Innermost bevel gear of a robot wrist, running inside another gear's hollow shank. Distances in mm from the point where the gear axes cross.
- Mates at 90° with an equal gear: module 2.5, 16 straight teeth, 20°, 9 face.
- Two needle cages, 15 × 19 × 13, start at 27.7 and 86.7; the bore between them is 16.
- A thrust bearing, 28 across and 4 thick, and a shim of about 0.5 take the tooth thrust on a shoulder at 27.4.
- The hollow shank ends at 100. A 15 × 22 × 1.5 washer there must keep this gear from sliding out toward the teeth.
- A drive sleeve slides on last: internal spline, module 0.6, 22 teeth, from 115 to 145.
- 10.5 N m rated, 26 N m peak, reversing.
- Cages and washer go on from the spline end. 800 a year.

Gear, journal and spline are one piece, because a 16 mm bore leaves no room for a joint. The needles run straight on the shank, so it needs a hard, ground surface: 16MnCr5, turned, cut, case-hardened and ground to 14.98 mm.

The head's back face stands at 22.8, just ahead of the thrust bearing, so the shim behind that sets the tooth play. At peak, 26 N m on a mean radius of 16.8 mm is 1.55 kN, or roughly 250 MPa at the tooth roots.

The spline measures 14.4 mm over its tips, so the cages and washer pass over it. A circlip groove at 101.5 holds the washer. Between journal and spline a neck of 11.5 mm lets the cutter run out. It is the thinnest place and sees 87 MPa of shear at peak.

CAD program (FreeCAD, mm):

```python
"""J6 driving bevel."""

import math
import FreeCAD as App
import Part
from FreeCAD import Vector

LEAD = 0.6  # lead-in chamfer of seats and shaft ends
SLIP = 0.04  # a slip fit's play, off the shaft
TIGHT = 0.02
AXIS = Vector(0, 0, 1)


def polar(radius, angle):
    return radius * math.cos(math.radians(angle)), radius * math.sin(math.radians(angle))


def line(a, b):
    return Part.LineSegment(a, b).toShape()


def arc(a, b, c):
    return Part.Arc(a, b, c).toShape()


# One of a pair of equal bevel gears at right angles; the cones' apex is at z = 0. rim: the diameter over the heel.
MITRE_MODULE, MITRE_TEETH, MITRE_FACE, MITRE_RIM = 2.5, 16, 9, 42.4


def at(height, toe=False):
    """Radius and z of a point so many modules above the pitch cone, at the heel or the toe."""
    r, rise = MITRE_MODULE * MITRE_TEETH / 2, height * MITRE_MODULE / math.sqrt(2)
    shrink = 1 - toe * MITRE_FACE / (r * math.sqrt(2))
    return (r + rise) * shrink, (r - rise) * shrink


FOREARM = 1635
J5_TAIL_END = FOREARM - 1535
J6_MODULE, J6_TEETH = 0.6, 22
J6_TAIL_START, J6_TAIL_END = FOREARM - 1520, FOREARM - 1490
J6_TIP = J6_MODULE * (J6_TEETH + 2)
SHAFT_CIRCLIP = (14.3, 1)
SUPPORT_WASHER = (15.1, 22, 1.5)
CLIP_AT = J5_TAIL_END + SLIP + SUPPORT_WASHER[2]
SHANK_D, SHANK_END = 15 - TIGHT, 105


def blank():
    """The turned gear on its shank, with the circlip groove and the neck that the hob runs into."""
    (r, z), rim = at(1), MITRE_RIM / 2
    toe, back = at(1, toe=True), at(-1.6)
    shank, tip = SHANK_D / 2, J6_TIP / 2
    groove, groove_end = SHAFT_CIRCLIP[0] / 2, CLIP_AT + SHAFT_CIRCLIP[1] + 0.1
    neck = (J6_MODULE * (J6_TEETH - 2.5) - 0.2) / 2
    corners = [
        (0, toe[1]), toe, (rim, z * rim / r), (rim, z + r - rim), back,
        (shank, back[1]), (shank, CLIP_AT), (groove, CLIP_AT), (groove, groove_end), (shank, groove_end),
        (shank, SHANK_END), (neck, SHANK_END), (neck, J6_TAIL_START), (tip, J6_TAIL_START),
        (tip, J6_TAIL_END - LEAD), (tip - LEAD, J6_TAIL_END), (0, J6_TAIL_END),
    ]
    points = [Vector(x, 0, height) for x, height in corners]
    face = Part.Face(Part.makePolygon(points + points[:1]))
    return face.revolve(Vector(0, 0, 0), AXIS, 360)


MITRE_BACKLASH = 0.03


def flank(module, teeth, backlash, foot=0.4, top=1):
    """Radius and half angle of an involute tooth at its root and along its flank."""
    pitch = module * teeth / 2
    base, root, tip = pitch * math.cos(math.radians(20)), pitch - 1.25 * module, pitch + top * module
    roll = lambda r: math.tan(math.acos(base / r)) - math.acos(base / r)
    half = lambda r: math.degrees((math.pi / 2 - backlash) / teeth + roll(pitch) - roll(max(r, base)))
    low = max(base, root + foot * module)
    return [(r, half(r)) for r in (root, low, (2 * low + tip) / 3, tip)]


def toothed(side, teeth, z):
    point = lambda r, angle: Vector(*polar(r, angle), z)
    edges = []
    for k in range(teeth):
        middle, following = 360 * k / teeth, 360 * (k + 1) / teeth
        up = [point(r, middle - a) for r, a in side]
        down = [point(r, middle + a) for r, a in side[::-1]]
        edges += [line(*up[:2]), arc(*up[1:]), line(up[-1], down[0]),
                  arc(*down[:3]), line(*down[2:]),
                  line(down[-1], point(side[0][0], following - side[0][1]))]
    return Part.Wire(edges)


def tooth_gaps():
    """The ring that the hob takes from round a spur gear or a spline."""
    side = flank(J6_MODULE, J6_TEETH, 0)
    side[-1] = (side[-1][0] + 0.02, side[-1][1])
    length = J6_TAIL_END - J6_TAIL_START
    core = Part.Face(toothed(side, J6_TEETH, J6_TAIL_START)).extrude(Vector(0, 0, length))
    return Part.makeCylinder(J6_TIP / 2 + 2, length, Vector(0, 0, J6_TAIL_START)).cut(core)


def mitre_gap():
    """One side of a tooth gap at the heel, as (across, above the pitch cone): the root's corner, then the flank."""
    teeth = MITRE_TEETH * math.sqrt(2)
    pitch = MITRE_MODULE * teeth / 2
    side = [polar(r, 180 / teeth - a) for r, a in flank(MITRE_MODULE, teeth, MITRE_BACKLASH, 0.5)[1:]]
    side, root = [(across, up - pitch) for up, across in side], -1.25 * MITRE_MODULE
    return [(side[0][0] - (side[0][1] - root) * math.tan(math.radians(12)), root), *side]


def mitre_gap_section(size):
    """The gap's outline on +x, at a place along the pitch cone; size is 1 at the heel."""
    side = mitre_gap()
    side.append((side[-1][0] + 0.3 * MITRE_MODULE, side[-1][1] + 0.5 * MITRE_MODULE))
    r = MITRE_MODULE * MITRE_TEETH / 2
    place = lambda u, v: Vector((r + v / math.sqrt(2)) * size, -u * size, (r - v / math.sqrt(2)) * size)
    s = [place(u, v) for u, v in side]
    other = [place(-u, v) for u, v in side]
    return Part.Wire([
        line(other[0], s[0]), line(s[0], s[1]), arc(s[1], s[2], s[3]), line(s[3], s[4]),
        line(s[4], other[4]), line(other[4], other[3]), arc(other[3], other[2], other[1]), line(other[1], other[0]),
    ])


def bevel_gear():
    gap = Part.makeLoft([mitre_gap_section(size) for size in (0.5, 1.05)], True, True)
    gaps = [gap.rotated(Vector(0, 0, 0), AXIS, 360 * (k + 0.5) / MITRE_TEETH) for k in range(MITRE_TEETH)]
    gear = blank().cut(gaps)
    return gear.cut(tooth_gaps()).removeSplitter()


result = bevel_gear()
Part.show(result)
```
